Insulation between the copper and the steel in one slot of a 400 V class servo motor's stator.

- The slot is 5.6 mm wide at radius 21.6 mm and 13.2 mm at its floor, radius 35.8 mm. Its corners are rounded to 0.8 mm.
- Toward the rotor it narrows under the tooth tips to a 2.2 mm mouth at radius 20.7 mm, which must stay open for the winding needle.
- The stack is 25.5 mm long, with a 3 mm plastic cap on each end that has the same slots. No gap in the insulation may lie where cap and steel meet.
- The liner goes in endwise before winding, and is later cast in resin.
- Copper room is scarce.
- The winding is expected to reach 125 °C, and a switch trips at 140 °C.
- Twelve slots a motor, 144,000 liners a year.

A folded sheet takes the least room from the copper. I cut it from a 0.25 mm aramid-polyester-aramid laminate on a steel-rule die and fold it over a warm mandrel with the slot's shape.

The liner is 31.5 mm long: the 25.5 mm stack and both 3 mm caps. One piece therefore covers the joints between steel and plastic, where separate liners would leave an edge for the wire to touch.

It follows the slot's floor and sides, and two lips turn in under the tooth tips. These cover the steel beside the mouth and stop at its edges, so the needle still has the full 2.2 mm.

Heat decides the material. Plain PET is normally rated to 130 °C for long life, so it would suit the expected 125 °C with little to spare. A motor held near the 140 °C trip would age PET liners, as the switch lets the winding run up to 10 °C over their rating. The laminate is rated to 155 °C, which is 15 °C above the trip, and at the same 0.25 mm it takes no more room from the copper.

CAD program (CadQuery, mm):

```python
"""Slot liner. One folded sheet through the stack and both end insulators; its lips lie under the tooth tips."""

from math import cos, radians, tan
import cadquery as cq

TEETH, LAMINATIONS, LAMINATION_T = 12, 51, 0.5
TOOTH_W, SLOT_MOUTH, SLOT_NECK, SLOT_START, SLOT_FLOOR, SLOT_CORNER = 5.8, 2.2, 20.7, 21.6, 35.8, 0.8
STACK = LAMINATIONS * LAMINATION_T
LINING = 0.25  # aramid-polyester-aramid laminate, rated to 155 C
INSULATOR_T = 3


def lean(depth, angle):
    """How far a drafted wall moves over that depth."""
    return depth * tan(radians(angle))


TOOTH_ANGLE = 360 / TEETH
WOUND_LENGTH = STACK + 2 * INSULATOR_T


def slot_half(s):
    """Half the slot's width at s from the axis: the teeth have parallel sides."""
    return lean(s, TOOTH_ANGLE / 2) - TOOTH_W / 2 / cos(radians(TOOTH_ANGLE / 2))


SLOT_SIDE = [(SLOT_NECK, SLOT_MOUTH / 2), (SLOT_START, slot_half(SLOT_START)), (SLOT_FLOOR, slot_half(SLOT_FLOOR))]

mouth = cq.Workplane("XY").rect(2 * SLOT_START, SLOT_MOUTH).extrude(WOUND_LENGTH)

liner = (
    cq.Workplane("XY")
    .polyline([*((x, -y) for x, y in SLOT_SIDE), *reversed(SLOT_SIDE)])
    .close()
    .extrude(WOUND_LENGTH)
    .edges("|Z")
    .edges("not <X")
    .fillet(SLOT_CORNER)
    .faces("|Z")
    .shell(-LINING)
    .cut(mouth)
)

result = liner
```
